- Covers the right track of a carrier, and carries a battery and one edge of the body.
- Datum: rear end, top face, inner edge. Distances run forward, outward and down.
- Below it: a 6 mm wall along the inner edge, up to 2100 mm forward, and a 4 mm skirt whose outer face is 226 mm out. From 710 mm forward on, the skirt is only a strip that ends 30 mm down and hangs from this sheet.
- Battery: 44 kg, four M8 screws at 774 and 1486 mm forward, 30 and 150 mm out. Allow jolts of 3 g, so 1.3 kN.
- Body: five M8 screws at 70, 370, 690, 1210 and 1650 mm forward, 206 mm out.
- All screws go in from above; nobody can reach underneath.
- Front wheel: axle 2170 mm forward and 295 mm down, moving 30 mm further forward. The track sweeps 215 mm round it.
- Nothing may pass 2450 mm forward.
- 60 a year, in mud and rain.

One sheet can be roof, mudguard and battery shelf. It is laser cut from 4 mm S235, folded once, welded to wall and skirt, and painted.

The top runs flat for 2270 mm, then drops 122 mm at 45 degrees. The slope follows the track round the front wheel. With the wheel fully forward, about 39 mm remains between the sheet and the track's lugs.

Beside the battery the skirt stiffens the sheet's edge but doesn't hold it up, so the sheet stands out from the wall like a shelf. The battery's middle is 84 mm outside the wall. Spread over the 712 mm between its screws, 1.3 kN gives 109 N m and about 57 MPa. S235 yields at 235 MPa, so no ribs are needed.

Nine holes of 10.5 mm take the pilots of M8 weld nuts on the underside. The screws can then be driven from above, with no spanner over the track.

The model, in FreeCAD:

```python
"""Right fender. x runs to the rear, y outward and z up; the rear end lies at x = 1770, the inner edge at y = 524 and the top face at z = 510."""

import FreeCAD as App
import Part
from FreeCAD import Vector

HALF_W = 750
DECK_Z = 510
TAIL_X = 1770
FENDER_T = 4
FENDER_Y = 524
FENDER_BEND_X = -500
FENDER_DROP = 122
BODY_BOLTS = [(x, s * (HALF_W - 20)) for s in (-1, 1) for x in (120, 560, 1080, 1400, 1700)]
BATTERY_AT = (640, 614)
BATTERY_BOLTS = (712, 120)
WELD_NUT_HOLE = 10.5


def grid(x, y, pitch_x, pitch_y, columns=2, rows=2):
    """Points of a grid about its middle."""
    return [(x + (i - (columns - 1) / 2) * pitch_x, y + (k - (rows - 1) / 2) * pitch_y) for k in range(rows) for i in range(columns)]


def rod(diameter, z0, z1, at=((0, 0),)):
    """Upright cylinders from z0 to z1."""
    return [Part.makeCylinder(diameter / 2, z1 - z0, Vector(x, y, z0)) for x, y in at]


def strip(points, t, r):
    """Section of bent sheet: one face runs through the points, the metal lies to their left, r is the inside radius."""
    path = [Vector(x, 0, z) for x, z in points]
    normals = [Vector(a.z - b.z, 0, b.x - a.x).normalize() for a, b in zip(path, path[1:])]

    def side(depth):
        edges = []
        at = path[0] + normals[0] * depth
        for p, a, b in zip(path[1:], normals, normals[1:]):
            left = a.x * b.z - a.z * b.x > 0
            offset = r + t if left else -r  # from the face to the bend's centre
            centre = p + (a + b) * (offset / (1 + a.dot(b)))
            d = offset - depth
            start, end = centre - a * d, centre - b * d
            middle = centre - (a + b).normalize() * d
            edges += [Part.makeLine(at, start), Part.Arc(start, middle, end).toShape()]
            at = end
        edges.append(Part.makeLine(at, path[-1] + normals[-1] * depth))
        return edges

    head = Part.makeLine(path[0] + normals[0] * t, path[0])
    tail = Part.makeLine(path[-1], path[-1] + normals[-1] * t)
    return Part.Face(Part.Wire(side(0) + [tail] + side(t)[::-1] + [head]))


FENDER_NUTS = [(x, y) for x, y in BODY_BOLTS if y > 0] + grid(*BATTERY_AT, *BATTERY_BOLTS)

section = strip([(TAIL_X, DECK_Z), (FENDER_BEND_X, DECK_Z), (FENDER_BEND_X - FENDER_DROP, DECK_Z - FENDER_DROP)], FENDER_T, 5)
fender = section.translated(Vector(0, FENDER_Y, 0)).extrude(Vector(0, HALF_W - FENDER_Y, 0))

result = fender.cut(rod(WELD_NUT_HOLE, DECK_Z - FENDER_T, DECK_Z, FENDER_NUTS))
Part.show(result)
```
